Five boom tubes lie stacked in a pack, and springs try to open it. This part ties the last tube to the first until a pin is drawn.

- Both tubes are 30 mm in diameter, with axes 152 mm apart. The part stays on the last tube.
- Between them lie three more such tubes, evenly spaced, with rings of 38 mm diameter; don't touch these. Lengthways, the nearest ring is 13 mm from the part.
- On the first tube, a 5 mm release pin lies parallel to the tubes, 30 mm to the side of its axis.
- The pin stands 5 mm out of its collar's face. The part passes 0.6 mm from that face. A keeper on the first tube, 6.2 mm from the same face, stops the part from sliding off the pin.
- It must drop off freely once the pin is back.
- Load: 45 N, from the weight of the outer links with the rig tilted. It can pull the two tubes apart or push the last one sideways.
- Six a year, as light as practical.

Everything lies in one plane, so a flat plate does it, laser-cut from 7075.

The pin sets the thickness. It reaches 5 mm, and 0.6 mm is lost to the gap; a 4 mm plate leaves 0.4 mm of pin beyond it. If the plate slides out to the keeper, 2.8 mm of the pin still holds it.

At the top, a ring of 42 mm outside and 30.3 mm bore goes round the last tube, with 0.15 mm all round for glue. It clears the next tube, which is bare there, by 2 mm. From it a 10 mm wide arm runs down 30 mm beside the tubes' axes. Its near edge passes the 38 mm rings with 6 mm to spare.

The arm lies in line with the pin, so a load that parts the tubes only pulls it: 45 N / 40 mm² = 1 MPa. The short bridge to the ring bends: 45 N x 10 mm / 67 mm³ = 7 MPa. A sideways load is the hardest, as it bends the arm over its whole length: 45 N x 152 mm / 67 mm³ = 102 MPa, about a fifth of what makes 7075-T6 yield. The eye is 16 mm across. Its hole is 5.6 mm, 0.3 mm clear all round, so the pin draws out without binding.

The part in CadQuery (millimetres):

```python
"""Tie strap. Rings the last tube, and reaches down beside the pack to the first, whose axis is the origin."""

import cadquery as cq

LINKS = 5
TUBE_D = 30
TUBE_PITCH = 38
STRAP_T = 4
STRAP_RING_D = 42
STRAP_Y = 30
STRAP_W = 10
STRAP_EYE = 8
STRAP_BORE = TUBE_D + 0.3
RELEASE_PIN = 5

high = (LINKS - 1) * TUBE_PITCH
strap = (
    cq.Workplane("XY")
    .moveTo(0, high)
    .circle(STRAP_RING_D / 2)
    .extrude(STRAP_T)
    .moveTo(0, high)
    .rect(STRAP_Y, STRAP_W, centered=(False, True))
    .extrude(STRAP_T)
    .moveTo(STRAP_Y, high / 2)
    .slot2D(high + STRAP_W, STRAP_W, angle=90)
    .extrude(STRAP_T)
    .moveTo(STRAP_Y, 0)
    .circle(STRAP_EYE)
    .extrude(STRAP_T)
    .moveTo(0, high)
    .circle(STRAP_BORE / 2)
    .moveTo(STRAP_Y, 0)
    .circle(RELEASE_PIN / 2 + 0.3)
    .cutThruAll()
)

result = strap
```
